Design the clamping nut for an ER20 collet chuck that runs at 30,000 rpm. Zero is the front face of the open collet; sizes run rearwards.

The collet's nose widens at 30 degrees a side to 21 mm across at 4.8. Behind it is a groove, 17.4 mm across, to 7.6. The chuck's nose carries M24 x 1 and starts at 11.2, with a 1 mm chamfer. A flange stands at 25.2. While clamping, the nut advances 4.4 mm towards that flange and 0.9 mm over the collet, whose head shrinks to 20 mm.

On loosening, the nut must draw the wedged collet out, yet the collet must go in and out by hand. The bench spanner is flat, opens 18 mm and has jaws up to 1.9 mm thick. Tightening reaches 28 N m, or 7 kN along the axis, 10,000 times. Stay within a 32 mm circle. Nothing can be milled after hardening. Yearly need: 4,000.

At 28 mm across and 19 mm long, the nut keeps 1.8 mm from the flange at full closure. It is turned from 42CrMo4, milled, hardened to about 45 HRC, and ground on its 30 degree seat and outside.

A 1 mm lip reaches into the collet's groove. Its 19.8 mm bore is 0.7 mm off centre, so the high side overlaps the head by 1.3 mm open and 0.8 mm closed, and the collet can be hooked in at a tilt. Five dimples in the face cancel the lip's 1.6 g mm of unbalance.

Two slots, 2.5 mm wide with floors 18 mm apart, take the spanner. They break into the recess, which is only 22 mm across, so that the webs between the slots are 3 mm thick beside it. A 1.5 mm gusset behind the lip backs their rear corners and clears the chuck's chamfered nose. The slots' sharp inner corners are the weak spot, and their life must be tested.

The part in CadQuery (millimetres):

```python
"""Nut."""

from math import radians, tan
import cadquery as cq

EDGE = 0.3
NOSE_ANGLE = 30
COLLET_D = 21
COLLET_NOSE_L = 4.8
NOSE_D = 24
DRILL_POINT = 140
NUT_D, NUT_L, NUT_CHAMFER = 28, 19, 0.5
NUT_LEAD, NUT_LEAD_ANGLE = 3.3, 30
SLOT_FLATS = 18  # for the ER20MS spanner, with jaws up to 1.9 thick
SLOT_Z, SLOT_W = 4.5, 2.5
RECESS_D, RECESS_Z = 22, 4
MOUTH_D = 16
LIP_D, LIP_OFFSET, LIP_T = 19.8, 0.7, 1  # off-centre lip: the collet springs past it, and is drawn out by it
LIP_PLAY, LIP_ROOT = 0.2, 1.5  # behind the seated collet's head; a gusset that backs the slots' rear corners and clears the nose's chamfer
NUT_RELIEF_D, NUT_RELIEF_L, NUT_COUNTERBORE_L = 24.4, 2.5, 1
DIMPLES, DIMPLE_D, DIMPLE_DEPTH = 5, 2, 1.3  # in the face, they balance the lip's 1.6 g mm
DIMPLE_CIRCLE, DIMPLE_STEP = 21, 20  # diameter, and degrees from one to the next


def slope(angle):
    return tan(radians(angle))


def nose_r(z):
    """Radius of the collet's 30 degree nose, and of its seat in the nut."""
    return COLLET_D / 2 - (COLLET_NOSE_L - z) * slope(NOSE_ANGLE)


NUT_FACE_D = NUT_D - 2 * NUT_LEAD * slope(NUT_LEAD_ANGLE)
SEAT_Z = (MOUTH_D / 2 - nose_r(0)) / slope(NOSE_ANGLE)
LIP_Z = COLLET_NOSE_L + LIP_PLAY
LIP_TOP = LIP_Z + LIP_T
DIMPLE_POINT = DIMPLE_D / 2 / slope(DRILL_POINT / 2)
DIMPLE_START = 90 - (DIMPLES - 1) * DIMPLE_STEP / 2
NUT_THREAD_FROM, NUT_THREAD_TO = LIP_TOP + NUT_RELIEF_L, NUT_L - NUT_COUNTERBORE_L

outside, relief, recess, thread, mouth = NUT_D / 2, NUT_RELIEF_D / 2, RECESS_D / 2, NOSE_D / 2, MOUTH_D / 2
half = [
    (mouth, 0), (NUT_FACE_D / 2, 0), (outside, NUT_LEAD),
    (outside, NUT_L - NUT_CHAMFER), (outside - NUT_CHAMFER, NUT_L),
    # counterbore, thread and relief
    (relief + EDGE, NUT_L), (relief, NUT_L - EDGE), (relief, NUT_THREAD_TO), (thread, NUT_THREAD_TO),
    (thread, NUT_THREAD_FROM), (relief, NUT_THREAD_FROM),
    (relief, LIP_TOP + LIP_ROOT), (relief - LIP_ROOT, LIP_TOP),
    # web for the lip, recess and seat
    (mouth, LIP_TOP), (mouth, LIP_Z), (recess, LIP_Z), (recess, RECESS_Z),
    (nose_r(RECESS_Z), RECESS_Z), (mouth, SEAT_Z),
]
nut = cq.Workplane("XZ").polyline(half).close().revolve(360, (0, 0, 0), (0, 1, 0))

lip = cq.Workplane("XY", origin=(0, -LIP_OFFSET, LIP_Z)).circle(LIP_D / 2).extrude(LIP_T)

slots = (
    cq.Workplane("XY", origin=(0, 0, SLOT_Z))
    .polarArray(SLOT_FLATS / 2, 0, 360, 2)
    .box(outside, NUT_D, SLOT_W, centered=(False, True, False), combine=False)
)

dimple = (
    cq.Workplane("XZ")
    .polyline([(0, 0), (DIMPLE_D / 2, 0), (DIMPLE_D / 2, DIMPLE_DEPTH), (0, DIMPLE_DEPTH + DIMPLE_POINT)])
    .close()
    .revolve(360, (0, 0, 0), (0, 1, 0))
    .val()
)
dimples = (
    cq.Workplane("XY")
    .polarArray(DIMPLE_CIRCLE / 2, DIMPLE_START, DIMPLE_STEP, DIMPLES, fill=False)
    .eachpoint(lambda loc: dimple.moved(loc), True)
)

result = nut.cut(lip).cut(slots).cut(dimples)
```
